- Body of a small load wheel in the foot of a trolley-lifting truck. It carries a cast-on polyurethane tread of 85 mm outside diameter.
- Datum: the wheel's middle plane and axis.
- Runs on two sealed 6204 bearings (20 x 47 x 14 mm) on a fixed axle, their outer faces 20 mm to each side of the middle.
- A 26 mm spacer sleeve sits between the bearings' inner rings and must not rub.
- The tread is 40 mm wide.
- Load: 1.72 kN in normal running; up to 3.44 kN if the truck leans and the other wheel lifts.
- Indoor floors, walking pace. 300 a year.

With 3.44 kN on one wheel, each bearing takes about 1.7 kN, and the outer rings need a stiff seat that stays round. The hub is turned from C45 bar, which at 300 a year needs no tooling.

It is 70 mm in diameter and 40 mm wide. That leaves 7.5 mm of tread all round and 11.5 mm of steel outside the bearings. Each end has a seat 14 mm deep, bored 0.02 mm under the bearing's 47 mm for a press fit, with a 0.5 mm lead-in.

Between the seats a 38 mm bore leaves a shoulder 12 mm long. It locates both outer rings and clears the 26 mm spacer by 6 mm all round. The hub is blackened except for the rim, which is primed so that the tread bonds.

CAD program (FreeCAD, mm):

```python
"""Load hub."""

import FreeCAD as App
import Part
from FreeCAD import Vector

LEAD_IN, PRESS = 0.5, 0.02
LOAD_HUB_D = 70
LOAD_WHEEL_W = 40
B6204 = (20, 28.6, 47, 14)


def mirrored(half):
    """An outline from its half on the positive side of the first axis."""
    return [*half, *((r, -z) for r, z in reversed(half))]


def turned(profile):
    """Revolves a profile of (radius, z) about z."""
    points = [Vector(r, 0, z) for r, z in profile]
    face = Part.Face(Part.makePolygon([*points, points[0]]))
    return face.revolve(Vector(0, 0, 0), Vector(0, 0, 1), 360)


half, seat_r, depth = LOAD_WHEEL_W / 2, (B6204[2] - PRESS) / 2, B6204[3]
hub = turned(mirrored([
    (19, half - depth),
    (seat_r, half - depth),
    (seat_r, half - LEAD_IN),
    (seat_r + LEAD_IN, half),
    (LOAD_HUB_D / 2, half),
]))

result = hub
Part.show(result)
```
